- Job: sits between a finished ball bearing and its two-piece steel housing, stops noise, and lets the bearing swivel some 2 degrees until the housing is bolted.
- Datum: the bearing's axis and centre plane (z = 0).
- Outside: a spherical housing seat, 52 mm in diameter and at least 14 mm wide.
- Inside: a steel ring with a 47 mm spherical band from z = -3 to +3. Beyond it on each side is a groove with a 44.8 mm floor.
- Each groove's outer side is a rolled seal rim that slopes at 45 degrees and passes 46.2 mm diameter at z = 4.36. The rims measure 46.8 mm across and 11.8 mm over both.
- Loads: 1,200 N radial and 300 N axial, either way.
- It goes on after the bearing has been greased and sealed.
- Air at -20 to +60 °C, some grease.
- 100,000 a year.

The ring must damp, yet hold 300 N of thrust without glue, since a greased bearing cannot go through a curing mould. NBR of 70 Shore A resists the grease. It is compression moulded, parted at the equator, and stretched off a loose core.

The outside is a 52.1 mm sphere and the seat inside is 46.8 mm, 0.2 under the steel so that it grips. The wall of 2.65 mm goes into a gap of 2.5 mm, so the closed housing squeezes it by about 6%.

Two ribs, about 1 mm deep, carry the thrust. Each fills most of what the seal rim leaves of its groove and follows the rim's 45 degree slope. Their tips are at 44.6 mm and stretch about 5% to pass the 47 mm band and the core, so they stay shallow. Their corners have 0.3 mm radii.

The faces are dished, from about 13.7 mm wide near the rounded outer edge to 12.4 mm at the opening. The ring fits the narrowest seat and reaches over both seal rims.

The model, in CadQuery:

```python
"""Seating ring."""

from math import cos, radians, sin, sqrt
import cadquery as cq

SPHERE_D = 52.1  # as moulded; stretched on, it is 0.3 tight in the 52 mm spherical seat of a 205 pressed housing (ISO 3228)
WIDTH, OPENING_D, OPENING_W, RUBBER_EDGE_R = 14, 46, 12.4, 0.5
STRETCH = 0.2  # its seat is this much smaller than the outer ring
RIB_R = 0.3  # two ribs key into the outer ring's grooves and carry the thrust
OUTER_D = 47
OUTER_W = 11
BAND_W = 6
BEAD_D = 46
BEAD_R = 0.5
NECK_D = 44.8
FLANK_ANGLE = 45
BEAD_X, BEAD_Z = BEAD_D / 2 - BEAD_R, OUTER_W / 2 - BEAD_R
PLATE_T = 0.38


def flank(x, offset=0):
    """Height, at radius x, of the flank behind the bead, or of a face that lies offset outside it."""
    angle = radians(FLANK_ANGLE)
    return BEAD_Z - (BEAD_R + offset - (x - BEAD_X) * cos(angle)) / sin(angle)


sphere, opening, shrink = SPHERE_D / 2, OPENING_D / 2, STRETCH / 2
edge = sqrt(sphere ** 2 - (WIDTH / 2) ** 2)
ring = (
    cq.Workplane("XZ")
    .moveTo(edge, WIDTH / 2)
    .lineTo(opening, OPENING_W / 2)
    .lineTo(opening, -OPENING_W / 2)
    .lineTo(edge, -WIDTH / 2)
    .threePointArc((sphere, 0), (edge, WIDTH / 2))
    .close()
    .revolve(360, (0, 0), (0, 1))
    .edges(">Z or <Z")
    .fillet(RUBBER_EDGE_R)
)

seat = (
    cq.Workplane("XY")
    .cylinder(OUTER_W + 2 * PLATE_T, BEAD_D / 2 + PLATE_T - shrink)
    .edges(">Z or <Z")
    .fillet(BEAD_R + PLATE_T)
)
ring = ring.cut(cq.Workplane("XY").sphere(OUTER_D / 2 - shrink)).cut(seat)

root, tip = OUTER_D / 2, NECK_D / 2
rib = (
    cq.Workplane("XZ")
    .polyline([
        (tip - shrink, BAND_W / 2),
        (root - shrink, BAND_W / 2),
        (root - shrink, flank(root, PLATE_T)),
        (tip - shrink, flank(tip, PLATE_T)),
    ])
    .close()
    .revolve(360, (0, 0), (0, 1))
)
result = (
    ring.union(rib)
    .union(rib.mirror("XY"))
    .edges("%CIRCLE")
    .filter(lambda e: BAND_W / 2 - 0.01 < abs(e.Center().z) < flank(tip, PLATE_T) + 0.01)
    .fillet(RIB_R)
)
```
